Please design the bracket that holds a small action camera on a drone's nose, so that the pilot can set its tilt by hand.

The camera's foot has two prongs, 3 mm thick and 15 mm round, and an M5 cross screw. The bracket stands on a flat plate, whose nose is 29 mm wide and ends 58 mm forward of the aircraft's centre. Four screws go down through it, 11 mm left and right of the middle: two 2.2 mm tapping screws at 53.5 mm forward, and two M2 pan heads, 1.6 mm high, at 32 mm forward.

Mind the neighbour behind. Another unit's base overhangs the plate from 40 mm forward to the rear, with its underside only 4 mm up, and it partly covers the rear screws.

Rotor vibration, sun and the odd bump. Ten a year.

The low overhang decides the foot. It is 3.5 mm thick, and the screw heads are sunk by 1.5 mm, so the rear M2 heads end 3.6 mm above the plate, 0.4 mm below the neighbour. Under each head 2 mm of plastic remains.

Three prongs, 3 mm thick with 3.2 mm gaps, take the camera's two. They are 15 mm round like the camera's own, and the M5 screw passes a 5.3 mm hole. Their axis is 12 mm above the plate and 50.5 mm forward, so that the prongs stand ahead of the overhang. A web widens each one down to the foot. A low conical boss on the right prong gives the screw a seat. With only a plain hole through all three prongs, nothing would take the screw's thread or keep a nut from turning, and the pilot couldn't clamp the tilt by hand. So the left prong has a boss too, 1 mm high and tapering from 13 to 11 mm round, with a hexagonal pocket 8.2 mm across flats and 2 mm deep for an M5 nut. That leaves 2 mm of plastic under the nut, which goes in after the front screws because it stands over the left one. From the right boss to the nut's seat is 15.4 mm, so a screw 20 mm long reaches 4.6 mm into the 4.7 mm nut.

I print it in PETG, which is tough and copes with sun better than PLA. It stands on its foot and needs no supports. The layers then lie across the prongs, their weaker direction, which the broad webs help to offset.

CAD program (CadQuery, mm):

```python
"""Camera mount."""

import math

import cadquery as cq

CLEAR = {1.6: 1.9, 2: 2.4, 2.2: 2.6, 3: 3.4}
HEAD_SEAT_D = 4.8
NOSE_W = 29
MOUNT_FRONT = [(s * 11, -53.5) for s in (1, -1)]
MOUNT_REAR = [(s * 11, -32) for s in (1, -1)]
MOUNT_FOOT_T, MOUNT_SINK = 3.5, 1.5
PRONG_T, PRONG_PITCH, PRONG_R, PRONG_HOLE = 3, 6.2, 7.5, 5.3  # action-camera mount with three prongs, for an M5 screw
PRONG_Y, PRONG_Z = -50.5, 12
PRONG_BOSS_H, PRONG_NUT_AF, PRONG_NUT_SINK = 1, 8.2, 2  # the left prong's boss, and its pocket for an M5 nut

x, front, rear = MOUNT_FRONT[0][0], MOUNT_FRONT[0][1], MOUNT_REAR[0][1]
middle = (front + rear) / 2

foot = (
    cq.Workplane("XY")
    .center(0, middle)
    .rect(NOSE_W, rear - front + 7)
    .extrude(MOUNT_FOOT_T)
    .edges("|Z")
    .fillet(3.5)
)
side_cuts = (
    cq.Workplane("XY")
    .pushPoints([(s * (x + 21.5), middle) for s in (1, -1)])
    .circle(19.5)
    .extrude(MOUNT_FOOT_T)
)
rear_cut = cq.Workplane("XY").center(0, rear + 9.5).circle(9).extrude(MOUNT_FOOT_T)
mount = foot.cut(side_cuts).cut(rear_cut)

prong = (
    cq.Workplane("YZ")
    .moveTo(PRONG_Y, PRONG_Z)
    .circle(PRONG_R)
    .extrude(PRONG_T / 2, both=True)
    .polyline([
        (PRONG_Y - 6, MOUNT_FOOT_T),
        (PRONG_Y + 9.5, MOUNT_FOOT_T),
        (PRONG_Y + 7.2, PRONG_Z + 1),
        (PRONG_Y - 7.2, PRONG_Z - 1),
    ])
    .close()
    .extrude(PRONG_T / 2, both=True)
)
for k in (-1, 0, 1):
    mount = mount.union(prong.translate((k * PRONG_PITCH, 0, 0)))

prong_face = PRONG_PITCH + PRONG_T / 2
right_boss = cq.Solid.makeCone(5.5, 4.5, 1, cq.Vector(prong_face, PRONG_Y, PRONG_Z), cq.Vector(1, 0, 0))
left_boss = cq.Solid.makeCone(6.5, 5.5, PRONG_BOSS_H, cq.Vector(-prong_face, PRONG_Y, PRONG_Z), cq.Vector(-1, 0, 0))
mount = mount.union(cq.Workplane(obj=right_boss)).union(cq.Workplane(obj=left_boss))

# keeps the nut from turning
nut_r = PRONG_NUT_AF / 2 / math.cos(math.radians(30))
nut_pocket = (
    cq.Workplane("YZ", origin=(-prong_face - PRONG_BOSS_H, PRONG_Y, PRONG_Z))
    .polyline([(nut_r * math.cos(math.radians(a)), nut_r * math.sin(math.radians(a))) for a in range(30, 390, 60)])
    .close()
    .extrude(PRONG_NUT_SINK)
)
screw_hole = (
    cq.Workplane("YZ", origin=(-NOSE_W / 2, PRONG_Y, PRONG_Z))
    .circle(PRONG_HOLE / 2)
    .extrude(NOSE_W)
)
mount = mount.cut(nut_pocket).cut(screw_hole)

result = (
    mount.copyWorkplane(cq.Workplane("XY", origin=(0, 0, MOUNT_FOOT_T)))
    .pushPoints(MOUNT_FRONT + MOUNT_REAR)
    .cboreHole(CLEAR[2.2], HEAD_SEAT_D, MOUNT_SINK, MOUNT_FOOT_T)
)
```
